Three dials, their sleeves and a locking shaft lie in a cast housing that is open at the back. This part closes it and holds them in place; a steel lid then backs it. Datum: knob axis, housing back z 0, dials towards -y.
- Rebate 2 mm deep: x -15.5 to 12, y -10 to -58.7, cut by a 13.85 mm radius round the knob, and without the corner x < -7.2, y < -50.4.
- M2.5 countersunk screws at (-11.3, -17) and (7.9, -54.2).
- Shaft axis: x 0, z 9. Sleeves 8 mm across need support near y -28.5, -38.7 and -48.9.
- Dials 15.2 mm across, 4.8 wide, at y -24.5, -34.7, -44.9, turn free.
- Shaft nose, 6 wide and 4.5 high, slides above y -13 to -15.3.
- A 5.5 mm button slides through the end wall, y -57.1 to -59.
- Under nose and button the housing has slots, open at the back: one from y -8 to -16, 6.6 mm wide and narrowing to 6.2 at z 11.35; one through the end wall, 6.1 mm wide and narrowing to 5.7 at z 9.
- A spring strip with 1.7 mm holes at (-12.7, -29.6) and (-12.7, -39.8) lies on the inner face.
- 4,000 a year.

The part is a plate with many small supports, all pointing the same way. Moulding gives them in one shot, and ABS is enough because the lid backs the plate.

The plate is 2 mm thick, fills the rebate flush and keeps 0.15 mm of gap round its edge. Towards the knob, its straight edge therefore stands at y -10.15 and its arc has a radius of 14 mm. With the edge at y -10 and an arc of 13.925 mm, the gap there would be nil and 0.075 mm, and the plate could jam in the rebate.

Three cradles carry the sleeves. Their grooves are 8.12 mm across and stop 0.8 mm below the shaft's axis. Being less than half round, they leave the mould without an undercut. They are 1.6 mm thick and stand beside the dials, and shallow hollows in the plate clear the rims. A saddle stands 0.1 mm under the nose, and another closes the housing's slot under the button. These supports have 1 degree of draft.

Two pegs of 1.6 mm locate the spring strip. The screw holes are countersunk so that the heads don't hold the cover off the lid.

The model, in CadQuery:

```python
"""Cover."""

from math import radians, tan
import cadquery as cq

CASE_LEFT = -16.8
CASE_RIGHT = 13.3
CASE_END = -60
CASE_CORNER = 6
CASE_WALL = 2.2
CASE_DRAFT = 3
COVER_T = 2
REBATE = 1.3
GAP = 0.15  # between the plate's edge and the rebate
COVER_SCREWS = [(-11.3, -17), (7.9, -54.2)]
TAIL_SCREW = (-10.3, -53.5)
TAIL_BOSS = 4
AXIS_Z = 9
DIAL_PITCH = 10.2
DIAL_R = 7.6
DIAL_W = 4.8
DIALS_Y = [-24.5 - i * DIAL_PITCH for i in range(3)]
SLEEVE_D = 8
CRADLE_Y = -4
NOSE_W = 6
NOSE_H = 4.5
NOSE_BACK = -15.3
BUTTON_D = 5.5
BUTTON_COLLAR = 7
BUTTON_SEAT = CASE_END + CASE_WALL + (AXIS_Z + BUTTON_COLLAR / 2) * tan(radians(CASE_DRAFT))
LEAF_X = -14.2
LEAF_CLAMP = -11.2
PEG_D, PEGS = 1.6, [((LEAF_X + LEAF_CLAMP) / 2, y + DIAL_PITCH / 2) for y in DIALS_Y[1:]]


def span(x0, x1, y0, y1, height, r=0, taper=0):
    """A block between four edges, standing on z = 0."""
    block = (
        cq.Workplane("XY")
        .center((x0 + x1) / 2, (y0 + y1) / 2)
        .rect(abs(x1 - x0), abs(y1 - y0))
        .extrude(height, taper=taper)
    )
    return block.edges("|Z").fillet(r) if r else block


def barrel(y, r, width):
    """A cylinder on the dial axis, centred at y."""
    return cq.Workplane("XZ", origin=(0, y, AXIS_Z)).circle(r).extrude(width / 2, both=True)


def boss_corner(at, reach):
    """A screw boss, which fills the corner of the dial chamber that it stands in."""
    (x, y), out_x, out_y = at, (1 if at[0] > 0 else -1), (1 if at[1] > DIALS_Y[1] else -1)
    return span(x - out_x * reach, x + out_x * 20, y - out_y * reach, y + out_y * 20, COVER_T, r=2)


def case_plate(inset):
    """A plate with the outline of the dial chamber."""
    return (
        span(CASE_LEFT + inset, CASE_RIGHT - inset, CASE_END + inset, -6, COVER_T, r=CASE_CORNER - inset)
        .cut(span(CASE_LEFT, CASE_RIGHT, -10 - GAP, 0, COVER_T))
        .cut(cq.Workplane("XY").circle(13.2 + REBATE / 2 + GAP).extrude(COVER_T))
        .cut(boss_corner(TAIL_SCREW, TAIL_BOSS + inset - CASE_WALL))
    )


# Closes the dial chamber, and carries shaft, sleeves, button and detent spring; the lid backs it
cover = case_plate(REBATE + GAP)

# saddles under the shaft's nose and under the button
cover = cover.union(
    span(-NOSE_W / 2, NOSE_W / 2, NOSE_BACK, -13, AXIS_Z - NOSE_H / 2 - 0.1, taper=1)
)
cover = cover.union(
    span(
        -BUTTON_D / 2 - 0.15, BUTTON_D / 2 + 0.15,
        CASE_END + 0.9, BUTTON_SEAT - 0.05,
        AXIS_Z - 1.8, taper=1,
    )
).cut(barrel(BUTTON_SEAT, BUTTON_D / 2 + 0.1, 6))

# a cradle for each sleeve
cover = cover.union(
    cq.Workplane("XY")
    .pushPoints([(0, y + CRADLE_Y) for y in DIALS_Y])
    .rect(SLEEVE_D + 2.6, 1.6)
    .extrude(AXIS_Z - 0.8, taper=1)
)
for y in DIALS_Y:
    cover = cover.cut(barrel(y + CRADLE_Y, SLEEVE_D / 2 + 0.06, 2))
    cover = cover.cut(barrel(y, DIAL_R + 0.1, DIAL_W + 0.4))

cover = cover.union(
    cq.Workplane("XY").pushPoints(PEGS).circle(PEG_D / 2).extrude(COVER_T + 1.2)
)

# screw holes, countersunk from the back
cover = (
    cover.copyWorkplane(cq.Workplane("YX"))
    .pushPoints([(y, x) for x, y in COVER_SCREWS])
    .cskHole(2.8, 5.7, 90)
)

result = cover
```
